A guide rail is screwed down inside an aluminium beam, and there is no reaching the screws from below. This part gives them their thread. Twelve M4 screws stand in one line at 60 mm pitch, symmetrical about the beam's middle. The beam is 740 mm long and has a channel 10.6 wide and 4.7 high under the rail, open at both ends, with a 5 mm slit in its roof. The screws reach 4 mm below that roof, which is only 2.3 mm thick. A ball block on the rail can pull upward with about 6 kN when the carriage hits its end buffers, shared by the nearest screws. The part goes in from one end before the rail, and must let all twelve screws find their holes. Dry indoor air. Quantity: 300 a year.

Twelve loose nuts would each have to be fished into line through a 5 mm slit, so I make one strip with all the threads at the rail's pitch. Set one screw and the rest are in place.

It is bright flat bar in S235, 10 x 4 mm, a stock size that needs no milling. In the channel it has 0.6 mm of play sideways and 0.7 in height, enough to slide in over its full length and too little to turn. The 4 mm thickness uses all of the screws' reach: nearly six turns at 0.7 mm pitch, and more than the 3.2 mm of a standard M4 nut.

Sawn to 690 mm, it stays 25 mm inside each end of the beam and has 13 mm of metal beyond the last hole. The holes are drilled and tapped in a jig, then the strip is zinc plated against rust.

The part in CadQuery (millimetres):

```python
"""Nut strip."""

import cadquery as cq

RAIL_HOLES = 12
RAIL_PITCH = 60
STRIP_L, STRIP_W, STRIP_T = 690, 10, 4

result = (
    cq.Workplane("XY")
    .box(STRIP_W, STRIP_L, STRIP_T, centered=(True, True, False))
    .translate((0, 0, -STRIP_T))
    .faces(">Z")
    .workplane(origin=(0, 0, 0))
    .rarray(1, RAIL_PITCH, 1, RAIL_HOLES)
    .hole(4)  # M4
)
```
